Design the plate on top of a low vehicle's jack, on which a rack is lifted and carried. Positions are from its centre.

- It stands on four columns of 20 mm diameter at 150 mm lengthwise and 110 mm crosswise, each with an M8 thread in its end.
- The columns run in close guides. The plate must not pull them out of line, though hole positions may differ by several tenths of a millimetre.
- Two rubber pads, 640 by 70 by 3 mm, are glued on top, centred 175 mm to each side. Nothing may stand higher than the pads.
- Load 200 kg, with its centre up to 120 mm to one side, so up to 1,650 N on one pad.
- It must stay within 750 by 520 mm, inside the vehicle's outline.
- Low mass helps, as the jack lifts it too.
- 300 are needed each year, for dry halls.

A flat plate of 5052-H32 aluminium, 700 by 480 by 10 mm, covers the pads with 30 mm to spare on every side. It is laser-cut, with corners of 40 mm radius.

The worst load is 1,650 N on one pad, 65 mm outside the columns: 107 N m. Counting only the 300 mm between the columns as working width, that is 21 N/mm², well within the alloy's strength. Steel would weigh almost three times as much at this thickness.

The four holes are 10 mm for M8 screws. Each column can find its own place within 1 mm before the screws are tightened, so the guides are not forced.

Recesses of 20 mm diameter and 3.5 mm depth are milled round the holes. A washer and button head are 6 mm high together, so they end 2.5 mm above the plate, below the pads, and 6.5 mm of plate remains under the washers.

The model, in FreeCAD:

```python
"""Lift plate."""

import FreeCAD as App
import Part
from FreeCAD import Vector

SCREW_X = 150
COLUMN_Y = 110
COLUMNS = [(x, y) for x in (SCREW_X, -SCREW_X) for y in (-COLUMN_Y, COLUMN_Y)]
PLATE = (700, 480)
PLATE_R = 40
PLATE_T = 10
PLATE_HOLE, PLATE_RECESS = 10, (20, 3.5)  # the columns find their own places in these holes; their screws are tightened with the lift down


def disc(d, z0, z1, points=((0, 0),)):
    return [Part.makeCylinder(d / 2, z1 - z0, Vector(x, y, z0)) for x, y in points]


def block(w, h, z0, z1, r):
    box = Part.makeBox(w, h, z1 - z0, Vector(-w / 2, -h / 2, z0))
    corners = [e for e in box.Edges if e.BoundBox.ZLength > (z1 - z0) / 2]
    return box.makeFillet(r, corners)


plate = block(*PLATE, 0, PLATE_T, r=PLATE_R)
plate = plate.cut(disc(PLATE_HOLE, 0, PLATE_T, COLUMNS))
plate = plate.cut(disc(PLATE_RECESS[0], PLATE_T - PLATE_RECESS[1], PLATE_T, COLUMNS))

result = plate.removeSplitter()
Part.show(result)
```
